At four places in a robot arm a bundle of fine PTFE-insulated wires and two air hoses must be held just before or after it passes through a turning joint. The part you design gives the cable tie something to hold on to.

It sits on two hexagon posts, 5.5 mm across flats, with M3 threads 11 mm apart. Measured from the line through those threads, the near side of the bundle passes 10.5 mm away, running square to the seat. The tie goes round the bundle 28 mm above the seat. Bundles are 9 to 13 mm thick. The wires twist with every move and may pull sideways with 20 N. The tie must not creep off the end, and nothing may cut the insulation over years of motion. It is dry inside the arm, with a little grease. With 1,000 arms a year we need 4,000.

An angle with one bend does this job: a 15 mm foot on the two posts and a 38 mm leg for the bundle to lie against. It is laser-cut from 1.5 mm S235 and bent once, which needs no tooling of its own.

The leg is 20 mm wide at the head but only 8 mm wide between 12 and 33 mm above the seat. The tie sits in this neck at 28 mm, and the wide head above keeps it from slipping off.

The foot of the neck is the weak section. With 20 N at 28 mm it sees 20 × 16 / (8 × 1.5² / 6) = 107 N/mm², under half the yield of S235.

Laser edges are sharp, and the wires rub here. The bracket is therefore tumbled and then powder coated all over. The foot's 3.4 mm holes suit the M3 screws.

The model, in FreeCAD:

```python
"""Cable bracket. The seat is z = 0 and the line through the posts' threads x = 10.5; the bundle lies against the leg's outer face, x = 0."""

import FreeCAD as App
import Part
from FreeCAD import Vector

BRACKET_FOOT, BRACKET_LEG, BRACKET_WIDTH, BRACKET_SHEET = 15, 38, 20, 1.5  # cable bracket
BRACKET_HOLES = [(10.5, -5.5), (10.5, 5.5)]

CLEAR = {3: 3.4, 4: 4.5, 5: 5.5, 6: 6.6, 8: 9}
BRACKET_NECK = (8, 12, BRACKET_LEG - 5)

t, (neck, low, high) = BRACKET_SHEET, BRACKET_NECK

angle = [(0, 0), (BRACKET_FOOT, 0), (BRACKET_FOOT, t), (t, t), (t, BRACKET_LEG), (0, BRACKET_LEG), (0, 0)]
profile = Part.Face(Part.makePolygon([Vector(x, -BRACKET_WIDTH / 2, z) for x, z in angle]))
bracket = profile.extrude(Vector(0, BRACKET_WIDTH, 0))
for corner, radius in ((t, t), (0, 2 * t)):
    bend = [e for e in bracket.Edges if e.CenterOfMass.distanceToPoint(Vector(corner, 0, corner)) < 1e-4]
    bracket = bracket.makeFillet(radius, bend)

for way in (-1, 1):
    v0, v1 = sorted((way * neck / 2, way * BRACKET_WIDTH))
    notch = Part.makeBox(t, v1 - v0, high - low, Vector(0, v0, low))
    notch = notch.makeFillet(2, [e for e in notch.Edges if e.BoundBox.XLength > t / 2])
    bracket = bracket.cut(notch)

for x, y in BRACKET_HOLES:
    bracket = bracket.cut(Part.makeCylinder(CLEAR[3] / 2, t + 2, Vector(x, y, -1)))

result = bracket
Part.show(result)
```
